Each of three toothed belts that move a laser cutter's axes is driven by a 24-tooth pulley, and this part carries that pulley's shaft on both sides; 900 are needed a year. From the shaft's axis, the flat seat is 15.6 mm below, with two M5 threads 23 mm behind the axis, on the side away from the belt, and 6 mm either side of the belt's centre line; the pulley is 20 mm wide and 27 mm over its flanges, and the two 22 mm bearings have 25 x 1.5 mm flanges whose outer faces are 40 mm apart. The belt has 150 N of pretension in each strand and up to 510 N of drive if one end of the gantry jams, so it pulls on the shaft with 810 N at most, and at two of the belts a shelf passes 45 mm above the seat, with a 26 x 14 mm slot over the two threads to let their screws in. At the third belt the flat of the seat ends 12 mm to one side of the belt's centre line, at an edge radius of 1 mm.

Two bearings in separate brackets would have to be lined up at assembly. Here both seats are in one piece of 6061-T6 and are bored in a single pass, so they share an axis by construction.

The block is a U that is open toward the belt. Its slot is 22 mm wide, 1 mm more than the pulley on each side, and runs right through from top to bottom, so an end mill cuts it in one set-up with 6.5 mm corner radii. The cheeks are 7.5 mm thick and hold the 5.5 mm bodies of the bearings, with the flanges outside. The seats are 21.99 mm, a light press fit, and are masked for anodising.

Both screws pass through the 11 mm web behind the pulley. The belt tips the block about its front edge, 38 mm from the screws, so they hold 810 × 15.6 / 38 = 333 N between them. At the third belt one cheek rests only on its inner 1 mm and overhangs the flat by 6.5 mm, but both cheeks still bear at the front edge, so the lever is the same there. At 31 mm high the block leaves 4.4 mm of metal over the bearings and fits under the shelf, through whose slot the screws go in.

The model, in build123d:

```python
"""Pulley block. Its origin lies on the seat, 15.6 under the shaft's axis and on the belt's centre line; x points away from the belt."""

from functools import cache
from build123d import *

RIGHT = (1, 0, 0)
BACK = (0, 1, 0)
UP = (0, 0, 1)
CENTRE = [(0, 0)]
PULLEY_W = 20
AXLE_H = 15.6
PULLEY_BLOCK_H, PULLEY_BLOCK_SCREWS = 31, [(23, -6), (23, 6)]
BEARING_SPAN, BEARING_FLANGE = 40, (25, 1.5)  # over the flanges of two F608 bearings
LEAD_IN = 0.5
BEARINGS = {"608": (8, 12.5, 22, 7), "6001": (12, 17.1, 28, 8)}  # bore, inner ring, outside, width
PRESS = 0.01  # interference of the bearing seats, the middle of M7


def discs(diameter, spots=CENTRE, bore=0):
    with BuildSketch() as sketch:
        with Locations(*spots):
            Circle(diameter / 2)
            if bore:
                Circle(bore / 2, mode=Mode.SUBTRACT)
    return sketch.sketch


def rects(width, height, spots=CENTRE, radius=0):
    with BuildSketch() as sketch:
        with Locations(*spots):
            if radius:
                RectangleRounded(width, height, radius)
            else:
                Rectangle(width, height)
    return sketch.sketch


def area(u0, u1, v0, v1, radius=0):
    return rects(u1 - u0, v1 - v0, [((u0 + u1) / 2, (v0 + v1) / 2)], radius)


def pad(sketch, start, end, axis="Z", mode=Mode.ADD):
    """Extrudes a sketch from start to end. Its coordinates are x, y along Z; y, z along X; x, z along Y."""
    plane, way = {"X": (Plane.YZ.offset(start), RIGHT), "Y": (Plane.XZ.offset(-start), BACK), "Z": (Plane.XY.offset(start), UP)}[axis]
    extrude(plane * sketch, amount=end - start, dir=way, mode=mode)


def cut(sketch, start, end, axis="Z"):
    pad(sketch, start, end, axis, Mode.SUBTRACT)


def rims(part, diameter):
    """The circular edges of one diameter."""
    return part.edges().filter_by(GeomType.CIRCLE).filter_by(lambda edge: abs(2 * edge.radius - diameter) < 0.001)


@cache
def make_pulley_block():
    half, seat = BEARING_SPAN / 2 - BEARING_FLANGE[1], BEARINGS["608"][2] - PRESS
    with BuildPart() as part:
        pad(area(-15, 29, -half, half, 2), 0, PULLEY_BLOCK_H)
        cut(area(-25, 18, -PULLEY_W / 2 - 1, PULLEY_W / 2 + 1, 6.5), 0, PULLEY_BLOCK_H)
        cut(discs(seat, [(0, AXLE_H)]), -half, half, "Y")  # one bore in line for two F608 bearings
        chamfer(rims(part, seat).sort_by(Axis.Y)[::3], LEAD_IN)
        cut(discs(5.5, PULLEY_BLOCK_SCREWS), 0, PULLEY_BLOCK_H)
    return part.part


result = make_pulley_block()
```
